In a robot's wrist, one end of the output shaft needs a bearing that goes in last, together with a seal and an angle sensor whose zero must stay put. Measured outward from the joint's middle plane: a 6904 bearing (20 x 37 x 9) starts at 12.5 mm, a worm wheel turns up to 12 mm, and the housing's 81 mm bore runs from a shoulder at 16.9 mm to the inside of a 3 mm cover at 23 mm. The cover has a 52.6 mm hole and four 3.4 mm holes on a 68 mm circle. A circlip on the 20 mm shaft holds the bearing from outside and is fitted afterwards, then a 20 x 30 x 4 seal. The sensor, 52 mm across with four screws on a 44 mm circle, mounts at 28 mm. The bearing takes 2,100 N. Yearly need: 120.

Everything that matters here is round and must share one axis, so the carrier is turned from 6061-T6, with the 80.96 mm pilot and the 36.98 mm bearing seat cut in one chucking. The bearing is pressed in.

The pilot is a flange 6 mm thick, held between housing shoulder and cover. Over its length 2,100 N makes 4.3 MPa. Four M3 threads in it take screws through the cover, so the carrier cannot turn and the sensor keeps its zero.

A 52 mm boss passes out through the cover to the sensor's face at 28 mm, with four M3 threads for it. Inward, the carrier ends at 12.5 mm, flush with the bearing and 0.5 mm off the wheel.

The order of fitting sets the inner steps. The circlip goes in through the 30 mm seal bore and snaps onto the shaft inside a 33 mm recess, 2 mm wide. The seal then closes the bore behind it.

The part in build123d (millimetres):

```python
"""Bearing carrier. Screwed to the cover, so that it cannot turn. Its boss passes through, and takes the shaft's seal and the potentiometer.
z = 0 is the joint's middle plane, and outward is toward -z."""

import math
from build123d import *

WRIST_HALF = 26
COVER_T = 3
WRIST_BEARING_Y, CARRIER_D, CARRIER_STEP, CARRIER_FACE = 12.5, 81, -17, -28
CARRIER_SEAL_D = 30  # the shaft's circlip goes in through the seal's bore
SENSOR_D = 52
SENSOR_PCD = 44
CARRIER_PCD = 68
LEAD_IN = 0.5
COARSE = {3: 0.5, 4: 0.7, 5: 0.8, 6: 1, 8: 1.25, 10: 1.5, 12: 1.75}
BEARINGS = {"6204": (20, 47, 14), "7301": (12, 37, 12), "6804": (20, 32, 7), "6806": (30, 42, 7), "6904": (20, 37, 9), "6905": (25, 42, 9), "686": (6, 13, 5)}  # all sealed
SEAT = {size: round(d - (0.02 if d >= 30 else 0.01), 2) for size, (_, d, _) in BEARINGS.items()}  # the outer rings are pressed in
Z = Vector(0, 0, 1)
ADD, CUT = Mode.ADD, Mode.SUBTRACT


def polar(r, degrees):
    return r * math.cos(math.radians(degrees)), r * math.sin(math.radians(degrees))


def circle_of(pcd, count, start=0):
    return [polar(pcd / 2, start + 360 * k / count) for k in range(count)]


def level(points, z):
    return [(x, y, z) for x, y in points]


def outline(corners):
    """A sketch through corners (x, y) or (x, y, radius)."""
    with BuildSketch() as sketch:
        with BuildLine():
            Polyline(*[c[:2] for c in corners], close=True)
        make_face()
        for x, y, radius in (c for c in corners if len(c) > 2 and c[2]):
            fillet(sketch.vertices().sort_by_distance((x, y, 0))[0], radius)
    return sketch.sketch


def turned(section, mode=ADD):
    """Revolves a half section (radius, z) about z."""
    revolve(Plane.XZ * outline(section), Axis.Z, mode=mode)


def stepped(start, *steps, lead=LEAD_IN, mode=ADD):
    """A shaft, or with CUT a bore, along z: steps are (diameter, end), with a lead-in chamfer at both ends."""
    section, z = [], start
    for d, end in steps:
        section += [(d / 2, z), (d / 2, end)]
        z = end
    if lead:
        (first, _), (last, _), way = section[0], section[-1], lead if mode == CUT else -lead
        section = [(first + way, start), (first, start + lead), *section[1:-1], (last, z - lead), (last + way, z)]
    turned([(0, start), *section, (0, z)], mode)


def bosses(points, way, d, length, mode=ADD):
    with Locations(*[Plane(origin=p, z_dir=way).location for p in points]):
        Cylinder(d / 2, length, align=(Align.CENTER, Align.CENTER, Align.MIN), mode=mode)


def holes(points, way, d, depth):
    bosses(points, way, d, depth, CUT)


def tapped(points, way, size, depth, run_out=3):
    """Blind threads at their major diameter, with the tap drill run_out pitches deeper."""
    holes(points, way, size, depth)
    holes(points, way, round(size - COARSE[size] + 0.01, 1), depth + run_out * COARSE[size])


COVER_Y = COVER_T - WRIST_HALF
CARRIER_SCREWS = circle_of(CARRIER_PCD, 4, 45)
WRIST_BEARING_OUT = WRIST_BEARING_Y + BEARINGS["6905"][2]

with BuildPart() as carrier:
    stepped(CARRIER_FACE, (SENSOR_D, COVER_Y), (CARRIER_D - 0.04, CARRIER_STEP), (SENSOR_D, -WRIST_BEARING_Y))
    stepped(CARRIER_FACE, (CARRIER_SEAL_D, CARRIER_FACE + 4.5), (33, -WRIST_BEARING_OUT), (SEAT["6904"], -WRIST_BEARING_Y), mode=CUT)
    tapped(level(circle_of(SENSOR_PCD, 4, 45), CARRIER_FACE), Z, 3, 6)
    holes(level(CARRIER_SCREWS, COVER_Y), Z, 3, CARRIER_STEP - COVER_Y)

result = carrier.part
```
